- Carries a toy car's wheel and turns it from a gear.
- Datum: the back face of the gear drum; z outward.
- Two flanged bushes with a 3.1 mm bore lie at z -1.1 to 1.7 and z 6.3 to 9.1.
- Between them runs a nylon gear, z 1.85 to 6.15. It has a hexagon socket 4.64 mm across flats and 2.4 mm deep from z 1.85, then a 3.16 mm hole. It is put on from outside.
- The ABS rim has a 2.76 mm bore from z 9.4 to 13.8. An E-clip for a 2.3 mm groove, 0.6 mm thick, sits against its outer end.
- A cap covers the end; its inside is at z 15.5.
- Loads: 65 N across the axle at z 10.8 as a wheel hits a wall, and 51 mN m of drive.
- Dry paving and damp storage.
- 200,000 a year.

The wall decides the diameter. The 65 N acts 3.1 mm outside the middle of the outer bush, which makes 200 N mm. A 3 mm axle sees 76 MPa; a 2 mm one would see 257 MPa, close to yield for this soft steel.

Everything on it is formed without cutting, as suits 200,000 pieces. A collar is upset from the wire and shaped in the die to a hexagon 4.6 mm across flats and 2.4 mm long, which drives the gear. It also keeps the axle in: inward it meets the bush's flange after 0.15 mm, and outward it meets the floor of the gear's socket.

The outer end is reduced to 2.8 mm through a taper from z 9.1 to 9.4. This is no square shoulder: a rim pushed too far would ride up it and be wedged open, so the press has to stop the rim with its outer end 1.5 mm short of the axle's, level with the edge of the clip groove. A stop set from the drum at z 9.4 would leave the rim 0.15 mm over the groove, because pressing drives the axle in against its bush, and the clip would not go in. Its knurl bites into the rim's bore and carries the torque. Knurl and clip groove are both rolled. The groove is 1.9 mm in diameter and 0.54 mm wide, with a wall 0.45 mm high, for the 1.9 mm clip, which is made for shafts of 2.5 to 3 mm. The brief's 2.3 mm clip is made for shafts of 3 to 4 mm, and on 2.8 mm its groove's wall would be only 0.25 mm high. The wheel's designer is therefore asked to change the clip to the 1.9 mm size, 0.5 mm thick. The end stops at z 15.3, just short of the cap. Nickel plating keeps rust off.

The part in CadQuery (millimetres):

```python
"""Axle. In the drum's heights: a hexagon for the ring gear, and a knurled end for the rim with a groove for its clip."""

import math
import cadquery as cq

DRUM_Y = 68  # inboard face of the wheel's drum
RIM_Y = 72.4  # inboard edge of the rim
WEB = 0.9  # the flat faces of the drum and its ring gear
AXLE_PLAY = 0.15
AXLE_CLIP = (1.9, 4.5, 0.5)  # DIN 6799, for shafts of 2.5 to 3: groove, outside, thickness
AXLE_D, AXLE_END_D, AXLE_FROM, AXLE_HEX, AXLE_HEX_L, AXLE_TIP = 3, 2.8, -0.9, 4.6, 2.4, 1.5
FLANGE_T = 0.8
RING_Z = WEB + FLANGE_T + AXLE_PLAY
RIM_HUB_FROM = 5
RIM_HUB_TO = 9.4

AXLE_STEP, AXLE_GROOVE = RIM_Y - DRUM_Y + RIM_HUB_FROM, RIM_Y - DRUM_Y + RIM_HUB_TO
AXLE_TO, AXLE_GROOVE_W = AXLE_GROOVE + AXLE_TIP, AXLE_CLIP[2] + 0.04
AXLE_PROFILE = [(0, AXLE_FROM), (AXLE_D / 2 - 0.3, AXLE_FROM), (AXLE_D / 2, AXLE_FROM + 0.3), (AXLE_D / 2, AXLE_STEP - 0.3), (AXLE_END_D / 2, AXLE_STEP),
                (AXLE_END_D / 2, AXLE_TO - 0.3), (AXLE_END_D / 2 - 0.2, AXLE_TO), (0, AXLE_TO)]

axle = cq.Workplane("XZ").polyline(AXLE_PROFILE).close().revolve(360, (0, 0), (0, 1))
hexagon = cq.Workplane("XY", origin=(0, 0, RING_Z)).polygon(6, AXLE_HEX / math.cos(math.radians(30))).extrude(AXLE_HEX_L)
groove = cq.Workplane("XY", origin=(0, 0, AXLE_GROOVE)).circle(AXLE_D / 2).circle(AXLE_CLIP[0] / 2).extrude(AXLE_GROOVE_W)

result = axle.union(hexagon).cut(groove)
```
